- End piece of a coolant nozzle on a lathe tool; it forms the jet. Datum: the face that goes on first.
- Screws onto a tube 6 outside and 3 inside, with a male M6 x 0.75 thread 7.5 long; the tube enters 6 mm. Thread sealant is used.
- Fitted and removed by hand, with wet fingers, because another part has to slide over the bare tube.
- Coolant at 20 bar; no passage below 2.5.
- Chips fly at it. Nothing else stands within 5 mm of the tube's free end.
- One per nozzle, 1,000 a year.

Wet fingers need grip, so the tip comes from drawn brass rod with a straight knurl: 20 grooves, 0.3 deep, on 8.5 mm. Buying the knurl with the bar saves an operation, and what remains is turning, drilling and tapping.

It is 10 mm long. The M6 x 0.75 thread runs 7.2 deep for the tube's 6 mm, and the tap drill goes to 8.5 so that the tap has room. The last millimetre or so narrows to a 3 mm outlet, the same as the tube, so it neither throttles the flow nor catches dirt.

The wall over the thread is 1.25 mm, or 0.95 under a knurl groove. Pressure pushes the tip off with only 2 N/mm² x 21.6 mm² = 43 N. Both ends have 0.5 mm chamfers.

The model, in build123d:

```python
"""Nozzle tip."""

from math import hypot, radians, tan
from build123d import *

DRILL_POINT = 70
TUBE_D = 6
TUBE_BORE = 3
TUBE_PITCH = 0.75
TIP_D, TIP_L, KNURLS, KNURL_DEPTH = 8.5, 10, 20, 0.3
TUBE_CORE = TUBE_D - TUBE_PITCH
TIP_TAP = 7.2
TIP_DRILL = 8.5


def cone_length(large, small, half_angle):
    return (large - small) / 2 / tan(radians(half_angle))


TIP_OUT = [(TIP_D, 0, 0.5), (TIP_D, TIP_L, 0.5)]
TIP_IN = [(TUBE_D, 0), (TUBE_D, TIP_TAP), (TUBE_CORE, TIP_TAP), (TUBE_CORE, TIP_DRILL),
          (TUBE_BORE, TIP_DRILL + cone_length(TUBE_CORE, TUBE_BORE, DRILL_POINT)), (TUBE_BORE, TIP_L)]


def chamfered(contour, inside=False):
    """The contour with its chamfers written out as points."""
    across = 10 if inside else -10
    row = [(contour[0][0] + across, contour[0][1]), *contour, (contour[-1][0] + across, contour[-1][1])]
    points = []
    for before, (d, z, *size), after in zip(row, row[1:], row[2:]):
        for other in (before, after) if size else ():
            share = size[0] / hypot((other[0] - d) / 2, other[1] - z)
            points.append((d + (other[0] - d) * share, z + (other[1] - z) * share))
        if not size:
            points.append((d, z))
    return points


def turned(outside, inside=(), grooves=()):
    """A round body: its outer contour, less its bore and its outer grooves."""
    with BuildPart() as body:
        with BuildSketch(Plane.XZ):
            for contour, mode in ((outside, Mode.ADD), (inside, Mode.SUBTRACT)):
                if contour:
                    points = [(d / 2, z) for d, z in chamfered(contour, contour is inside) if d]
                    Polygon((0, contour[0][1]), *points, (0, contour[-1][1]), align=None, mode=mode)
            for root, start, end in grooves:
                with Locations((root / 2, start)):
                    Rectangle(root, end - start, align=Align.MIN, mode=Mode.SUBTRACT)
        revolve(axis=Axis.Z)
    return body.part


with BuildPart() as tip:
    add(turned(TIP_OUT, TIP_IN))
    with BuildSketch(), PolarLocations(TIP_D / 2, KNURLS):  # straight knurl
        RegularPolygon(KNURL_DEPTH, 4)
    extrude(amount=TIP_L, mode=Mode.SUBTRACT)

result = tip.part
```
